The seat of an operating table is shifted lengthwise by a hydraulic cylinder. Its rod works against this lug, which stands on the saddle under the seat. The seat runs on its own rails, so the lug must not force the rod sideways.

Measured from the rod's axis and end face:
- Saddle floor, to weld to: 26.5 mm below.
- A crossbar of the seat passes over the lug, its underside 26.5 mm above.
- Four 5 mm hoses of the seat pass over the lug too, aslant: their underside is 22 mm above, and 0.9 mm lower for each 10 mm toward the table's middle.
- Rod: 18 mm diameter, its end face against the lug.
- Shoulder screw into the rod from the lug's far side: shoulder 12 mm diameter and 16 mm long, head 18 mm diameter.
- Play wanted: 1 mm all round and 0.2 mm along.
- Force: 6.5 kN pull, 11 kN push.

One per table, 300 a year.

Sideways float is the point of this piece, so the hole is 14 mm for a 12 mm shoulder. A 22 mm counterbore takes the 18 mm head, with 2 mm to spare all round, so the head can move with the rod.

The lug is laser-cut from 20 mm S355 plate. The counterbore is 4.2 mm deep and leaves 15.8 mm under the head, 0.2 mm less than the shoulder's length. Rolled plate varies in thickness by more than that, so the counterbore's depth is set from the rod's face, to leave 15.8 mm in every lug. The screw can therefore be tightened fully against the rod without clamping the lug.

Head and rod each bear on a ring from 14 to 18 mm, 100 mm². That gives 65 MPa in pull and 110 MPa in push. At the foot, 11 kN on a 26.5 mm lever bends a section of 56 × 20 mm to 78 MPa.

The top ends 16 mm above the axis, 10.5 mm under the crossbar. This leaves the hoses 5 mm and the counterbore a 5 mm wall. A top at 21 mm would clear the hoses by only about 0.2 mm, and they would sag onto its edges and chafe as the seat slides. The holes are drilled in a jig after welding, and the lug is powder coated with the saddle. The hole, the counterbore and a 24 mm circle round the hole on the rod's side are masked: 0.08 mm of powder on each bearing face would take 0.16 mm of the 0.2 mm play.

The part in build123d (millimetres):

```python
"""Slide lug. The cylinder's rod floats in it on a shoulder screw, so that the rails alone guide the seat."""

from math import acos, sin, tan
from build123d import *

X = Vector(1, 0, 0)
SADDLE_Z = 769
SADDLE_T = 15
SLIDE_Z = 810.5
ROD_LUG_T, ROD_SHOULDER, ROD_FLOAT, ROD_SEAT_D = 20, (12, 16), (1, 0.2), 22  # the rod's screw: its shoulder's diameter and length, its play in the lug across and along, and its head's seat


def closed_face(runs):
    """A face from runs of one point or of three (an arc), joined by straight lines."""
    edges = []
    for run, following in zip(runs, runs[1:] + runs[:1]):
        if len(run) == 3:
            edges.append(Edge.make_three_point_arc(*run))
        if (run[-1] - following[0]).length > 1e-6:
            edges.append(Edge.make_line(run[-1], following[0]))
    face = Face(Wire(edges))
    return face if face.normal_at().Z > 0 else -face


def outline(corners):
    """A face through corners (u, v), or (u, v, radius) where the corner is rounded."""
    points, runs = [Vector(c[0], c[1]) for c in corners], []
    for k, (corner, here) in enumerate(zip(corners, points)):
        back, ahead = (points[k - 1] - here).normalized(), (points[(k + 1) % len(points)] - here).normalized()
        radius, half = corner[2] if len(corner) > 2 else 0, acos(max(-1, min(1, back.dot(ahead)))) / 2
        runs.append([here + back * (radius / tan(half)), here + (back + ahead).normalized() * (radius / sin(half) - radius), here + ahead * (radius / tan(half))] if radius else [here])
    return closed_face(runs)


def end_plate(face, x0, x1, mode=Mode.ADD):
    """Extrudes a face drawn in y and z from x0 to x1."""
    extrude(Plane.YZ.offset(x0) * face, x1 - x0, mode=mode)


def turned(profile, plane=Plane.XY, mode=Mode.ADD):
    """Revolves corners (radius, height) about the plane's normal."""
    revolve(plane * (Plane.XZ * outline(profile)), Axis(plane.origin, plane.z_dir), mode=mode)


def drill(points, along, diameter, depth, sink=0):
    """Holes from the points; sink is the diameter of a 90 degree countersink. Both holes in this part are plain."""
    radius = diameter / 2
    mouth = [(sink / 2, 0), (radius, sink / 2 - radius)] if sink else [(radius, 0)]
    for point in points:
        turned([(0, 0), *mouth, (radius, depth), (0, depth)], Plane(origin=point, z_dir=along), Mode.SUBTRACT)


(shoulder, length), (across, along) = ROD_SHOULDER, ROD_FLOAT
with BuildPart() as part:
    end_plate(outline([(-28, SADDLE_Z + SADDLE_T - SLIDE_Z), (28, SADDLE_Z + SADDLE_T - SLIDE_Z), (22, 16, 14), (-22, 16, 14)]), -ROD_LUG_T, 0)  # the top stays 5 mm under the seat's hoses
    drill([(-ROD_LUG_T, 0, 0)], X, shoulder + 2 * across, ROD_LUG_T)
    drill([(-ROD_LUG_T, 0, 0)], X, ROD_SEAT_D, ROD_LUG_T - length + along)

result = part.part
```
